We need 1200 a year of the body that holds a robot joint's drive and carries its torque into the next link, set square to the drive. Datum: the crossing of drive axis z and link axis x. The output faces -z.

- Gear unit and motor flange, 90 across, enter from -z and seat at z = -27 with twelve M3 screws on an 84 circle. A 3 mm dowel lies on that circle at 195° from +x.
- The motor behind is 76 across and ends at z = 14.5. Brake and board, 64 across, follow. Ten wires run from the board past the motor and out through the branch.
- A rotating link's face lies at z = -63. A seal for a 91 bore, 4 wide, sits just inside.
- A cap closes the rear; its edge stands at z = 59, on pillars of its own. Its lip is 101.7 across and 3 deep, with a 1.5 mm O-ring.
- At x = 77 a spigot 95.9 across and 10 long enters. A 1 mm O-ring round its end seals on the socket's floor. Twelve M3 radial screws lie 5 mm in, the first toward -z, and a dowel 15° from it toward +y.
- Peak torque 108 N m; motor heat must escape.
- Wet cleaning.

Two crossing hollow cylinders suit a casting, and 1200 a year repays a gravity die. A356 also leads the motor's heat to the outside. The room behind the ledge and the branch's bore have no draft, so a sand core forms them. The seats are bored after casting, and the outside is painted.

The barrel is 108 mm across. Round the gear it is 9 mm thick, but only 3.5 mm where the branch's bore meets it; behind the motor flange it thins to 4.5 mm. Between them a ledge 14 mm long takes the gear's screws in threads 11 mm deep. At 108 N m each screw's share is 108 / 0.042 / 12 = 214 N.

The front ends at z = -62.5, which leaves 0.5 mm to the rotating link. The rear ends at z = 58.7, 0.3 mm clear of the cap's edge. There, a 102 mm bore centres the cap's lip and a 104 mm step, 2 deep, takes its O-ring.

The branch is 107 mm across and meets the barrel with a 5 mm blend. Its end has a 96 mm socket, 10 deep, with a keyway for the dowel. The radial screw heads sink into a shallow outer groove, where a rubber band can cover them.

The model, in build123d:

```python
"""Shoulder housing."""

import functools
from dataclasses import dataclass
from build123d import *

SEAM = 0.5  # running gap between two links
LEAD_IN = 0.5
SPIGOT_PLAY = 0.1  # play of a spigot that countersunk radial screws centre, taken off the spigot
DOWEL_PRESS = 0.02  # a dowel's hole is reamed this much under
M3_CLEAR = 3.4
M3_CORE = 2.5
M3_COUNTERSINK = 7
SOCKET_DEPTH = 10
SCREW_RING = 5  # a socket's end to its radial screws, which the band hides
GROOVE_W, GROOVE_DEPTH = 8.2, 1.1
KEY_D = 3
KEYWAY_W, KEYWAY_DEPTH, KEYWAY_L = 3.1, 2.8, 7
BLEND = 5  # between a housing's barrel and its branch
LEDGE_L, LEDGE_THREAD, LEDGE_DRILL = 14, 11, 12  # the gear unit is screwed to this ledge
STACK_PIN_SEAT = 8
FLANGE_T = 3  # of bearing shield and motor case
BEARING_W, BEARING_LIP = 7, 1
SEAL_W = 4
BRAKE_T, BRAKE_SPIGOT, BRAKE_HUB = 12, 0.8, 3  # spigot and hub clamp the rear bearing's two rings
TUBE_AT = -6.5
TUBE_BEARING_W = 4
RING_PITCH, RING_TOP, RING_LIP = 0.5, 6.5, 1
TUBE_BEARING_AT = -3.5
OUTPUT_RING_AT = 0.7
RING_PILOT_L = 2
SPACER_L, PILLAR_L = 8, 20
BOARD_T = 1.6
CAP_H = 9
CAP_LIP = 3
CAP_GAP = 0.3  # a cap stands on its three pillars, clear of the rim
ORING_CORD, ORING_DEPTH = 1.5, 2  # squeezed radially round the cap's lip


@dataclass(frozen=True)
class Size:
    """The sizes of a joint. Stations ending in _at are measured from the output face toward the cap."""

    name: str
    r: float  # barrel
    wall: float
    face: float  # centre to the output face
    back: float  # centre to the top of the cap
    branch: float  # centre to the end of the branch
    gear: int  # catalogue size of the strain wave unit; this and all below
    gear_d: float
    cup_d: float
    spline_w: float
    roller_w: float
    brim_t: float
    output_circle: float
    screws: int  # in each ring
    gear_screw: int
    stator_l: float
    rotor_d: float
    series: str  # shaft bearings, inner seal and encoder rings come in two sizes
    journal: float
    brake: str
    brake_d: float

    neck_r = property(lambda s: s.r - 0.5)
    groove_r = property(lambda s: s.neck_r - GROOVE_DEPTH)
    socket_r = property(lambda s: s.r - 6)
    spigot_r = property(lambda s: s.socket_r - SPIGOT_PLAY / 2)
    rebate_r = property(lambda s: s.socket_r - 1.5)
    throat_r = property(lambda s: s.socket_r - 2)
    front = property(lambda s: SEAM - s.face)
    rim = property(lambda s: s.back - CAP_H - CAP_GAP)
    lip_seat_r = property(lambda s: s.r - 3)
    oring_seat_r = property(lambda s: s.r - 2)
    oring_bore = property(lambda s: 2 * (s.oring_seat_r - ORING_CORD))
    gear_circle = property(lambda s: s.gear_d - 6)
    spline_d = property(lambda s: s.gear_d - 20)
    stator_d = property(lambda s: s.gear_d - 20)
    case_d = property(lambda s: s.gear_d - 14)
    ledge_d = property(lambda s: s.gear_d - 12)
    bearing_d = property(lambda s: s.journal + 12)
    rotor_seat = property(lambda s: s.journal + 3)
    shaft_end = property(lambda s: s.journal - 0.5)
    shaft_flats = property(lambda s: s.journal - 2)
    ring_pilot = property(lambda s: s.shaft_flats + 1)
    shaft_bore = property(lambda s: s.tube_d + 1)
    tube_d = property(lambda s: s.journal - 5)
    tube_bore = property(lambda s: s.tube_d - 3)
    tube_thread = property(lambda s: s.tube_d - RING_PITCH)
    nose_d = property(lambda s: s.shaft_flats - 0.1)
    seal_d = property(lambda s: s.gear_d + 1)
    inner_seal_d = property(lambda s: s.shaft_flats + 6)
    shaft_bearing = property(lambda s: (s.journal, s.bearing_d, BEARING_W))
    tube_bearing = property(lambda s: (s.tube_d, 27 if s.series == "Large" else 21, TUBE_BEARING_W))  # 6704 and 6702
    brake_circle = property(lambda s: s.brake_d - 8)
    lead_x = property(lambda s: s.stator_d / 2 - 3)
    roller_at = property(lambda s: s.spline_w + 1)
    brim_at = property(lambda s: s.roller_at + s.roller_w)
    shield_at = property(lambda s: s.brim_at + s.brim_t)
    case_at = property(lambda s: s.shield_at + FLANGE_T)
    ledge_at = property(lambda s: s.case_at + FLANGE_T)
    front_bearing_at = property(lambda s: s.shield_at + BEARING_LIP)
    stator_at = property(lambda s: s.front_bearing_at + BEARING_W + 1)
    rear_bearing_at = property(lambda s: s.stator_at + s.stator_l + 0.7 + BEARING_LIP)
    brake_at = property(lambda s: s.rear_bearing_at + BEARING_W + BRAKE_SPIGOT)
    spacer_at = property(lambda s: s.brake_at + BRAKE_T)
    flats_at = property(lambda s: s.brake_at - BRAKE_SPIGOT - 0.2)
    pilot_at = property(lambda s: s.brake_at + BRAKE_HUB - 0.3)
    thread_at = property(lambda s: s.brake_at + BRAKE_HUB + RING_PILOT_L)
    shaft_end_at = property(lambda s: s.spacer_at + TUBE_BEARING_AT - 0.3)
    tube_thread_at = property(lambda s: s.spacer_at + OUTPUT_RING_AT + RING_PILOT_L)
    tube_end_at = property(lambda s: s.spacer_at + RING_TOP - RING_LIP)
    board_at = property(lambda s: s.spacer_at + SPACER_L)
    pillar_at = property(lambda s: s.board_at + BOARD_T)
    boss_l = property(lambda s: s.face + s.back - s.pillar_at - PILLAR_L)
    tube_l = property(lambda s: s.tube_end_at - TUBE_AT)


SHOULDER = Size("Shoulder", r=54, wall=4.5, face=63, back=68, branch=77, gear=20, gear_d=90, cup_d=52, spline_w=8.5,
                roller_w=17.5, brim_t=3, output_circle=62, screws=12, gear_screw=35, stator_l=29, rotor_d=41,
                series="Large", journal=25, brake="Large brake", brake_d=64)
UP = (Align.CENTER, Align.CENTER, Align.MIN)
DOWN = (Align.CENTER, Align.CENTER, Align.MAX)
FLIP = Rot(180, 0, 0)


def outline(corners, plane=Plane.XZ):
    """A closed sketch through (u, v) corners. A third number rounds that corner, or chamfers it if negative."""
    with BuildSketch() as sketch:
        Polygon(*[corner[:2] for corner in corners], align=None)
        for u, v, size in (corner for corner in corners if len(corner) == 3):
            vertex = sketch.vertices().sort_by_distance((u, v, 0))[0]
            if size > 0:
                fillet(vertex, size)
            elif size < 0:
                chamfer(vertex, -size)
    return plane * sketch.sketch


def ring(bore, outside, z0, z1):
    """Half section of a plain ring."""
    return outline([(bore / 2, z0), (outside / 2, z0), (outside / 2, z1), (bore / 2, z1)])


def on_circle(d, count, z=0, start=0):
    """Places on a bolt circle."""
    return [Rot(0, 0, start + 360 * k / count) * Pos(d / 2, 0, z) for k in range(count)]


def radial(r, count, z=0, start=0):
    """Places round a cylinder, each with its z pointing outward."""
    return [place * Rot(0, 90, 0) for place in on_circle(2 * r, count, z, start)]


def drilled(d, depth, core=None, drill_depth=None):
    """Half section of a blind hole down from z = 0 with its drill point; a thread or reamed seat on a deeper core."""
    core, drill_depth = core or d, drill_depth or depth
    step = [(core / 2, -depth), (core / 2, -drill_depth)] if core < d else []
    return outline([(0, 0), (d / 2, 0), (d / 2, -depth), *step, (0, -drill_depth - 0.3 * core)])


@functools.cache
def blind_hole(*sizes):
    with BuildPart() as hole:
        revolve(drilled(*sizes), Axis.Z)
    return hole.part


def half_pitch(s):
    return 180 / s.screws


def stack_pin(s, z=0):
    """The place of the ledge's dowel, between two of the gear's screws."""
    return on_circle(s.gear_circle, 1, z, 180 + half_pitch(s))[0]


def dowel_seat(d, depth):
    """A blind hole, reamed for a dowel to be pressed in."""
    return blind_hole(d - DOWEL_PRESS, depth, d - 0.1, depth + 0.5)


@functools.cache
def socket_cuts(s):
    """What is cut from every socket, whose end lies at z = 0 with the metal below: band groove, keyway, screw holes."""
    with BuildPart() as cuts:
        revolve(ring(2 * s.groove_r, 2 * s.r + 2, -SCREW_RING - GROOVE_W / 2, -SCREW_RING + GROOVE_W / 2), Axis.Z)
        with BuildSketch(Plane.XY.rotated((0, 0, half_pitch(s)))):
            with Locations((s.socket_r, 0)):
                RectangleRounded(2 * KEYWAY_DEPTH, KEYWAY_W, 1.3)
        extrude(amount=-KEYWAY_L)
        with Locations(*radial(s.groove_r, s.screws, -SCREW_RING)):
            Cylinder(M3_CLEAR / 2, 5.5, align=DOWN)
            with Locations((0, 0, 0.05)):
                Cone(1, M3_COUNTERSINK / 2 + 0.05, M3_COUNTERSINK / 2 - 0.95, align=DOWN)
    return cuts.part


def socket_bore(s, plane):
    """Half section of a socket's bore with its lead-in, from the end at v = 0 downward."""
    return outline([(0, 0), (s.socket_r + LEAD_IN, 0), (s.socket_r, -LEAD_IN), (s.socket_r, -SOCKET_DEPTH),
                    (0, -SOCKET_DEPTH)], plane)


@functools.cache
def housing_skin(s):
    """Barrel along z and branch along x, blended into one another."""
    with BuildPart() as skin:
        with Locations((0, 0, s.front)):
            Cylinder(s.r, s.rim - s.front, align=UP, rotation=(0, 0, 180))
        with BuildSketch(Plane.YZ.rotated((-90, 0, 0))):
            Circle(s.neck_r)
        extrude(amount=s.branch)
        fillet([e for e in skin.edges() if e.geom_type not in (GeomType.LINE, GeomType.CIRCLE)], BLEND)
    return skin.part


def housing_room(s, stock=0, past=0):
    """The cored room in a housing. Stock narrows the faces that are bored later; past carries it out of the ends."""
    ledge, inner = s.ledge_at - s.face, s.r - s.wall
    with BuildPart() as room:
        with BuildSketch(Plane.YZ.rotated((-90, 0, 0))):
            Circle(s.throat_r)
        extrude(amount=s.branch + past)
        sleeve_r = min(s.gear_d / 2 + 3.5, s.r)
        revolve(outline([(0, s.front), (sleeve_r, s.front), (sleeve_r, ledge + LEDGE_L), (0, ledge + LEDGE_L)]),
                Axis.Z, mode=Mode.SUBTRACT)
        revolve(outline([(0, s.front - past), (s.gear_d / 2 - stock, s.front - past),
                         (s.gear_d / 2 - stock, ledge - stock, stock), (s.ledge_d / 2 - stock, ledge - stock),
                         (s.ledge_d / 2 - stock, ledge + LEDGE_L), (inner, ledge + LEDGE_L, 2),
                         (inner, s.rim + past), (0, s.rim + past)]), Axis.Z)
    return room.part


s = SHOULDER

branch_end = Pos(s.branch, 0, 0) * Rot(0, 90, 0)
with BuildPart() as part:
    add(housing_skin(s))
    add(housing_room(s), mode=Mode.SUBTRACT)
    with Locations((0, 0, s.front)):
        Cylinder(s.seal_d / 2, LEAD_IN + SEAL_W, align=UP, mode=Mode.SUBTRACT)
        Cone(s.seal_d / 2 + LEAD_IN, s.seal_d / 2 - LEAD_IN, 2 * LEAD_IN, align=UP, mode=Mode.SUBTRACT)
    with Locations((0, 0, s.rim)):
        Cylinder(s.lip_seat_r, CAP_LIP + 0.5, align=DOWN, mode=Mode.SUBTRACT)
        Cylinder(s.oring_seat_r, ORING_DEPTH, align=DOWN, mode=Mode.SUBTRACT)
        Cone(s.oring_seat_r - 0.3, s.oring_seat_r + 0.3, 0.6, align=DOWN, mode=Mode.SUBTRACT)
    revolve(branch_end * socket_bore(s, Plane.XZ), Axis.X, mode=Mode.SUBTRACT)
    with Locations(branch_end):
        add(socket_cuts(s), mode=Mode.SUBTRACT)
    with Locations(*[place * FLIP for place in on_circle(s.gear_circle, s.screws, s.ledge_at - s.face)]):
        add(blind_hole(3, LEDGE_THREAD, M3_CORE, LEDGE_DRILL), mode=Mode.SUBTRACT)
    with Locations(stack_pin(s, s.ledge_at - s.face) * FLIP):
        add(dowel_seat(KEY_D, STACK_PIN_SEAT), mode=Mode.SUBTRACT)

result = part.part
```
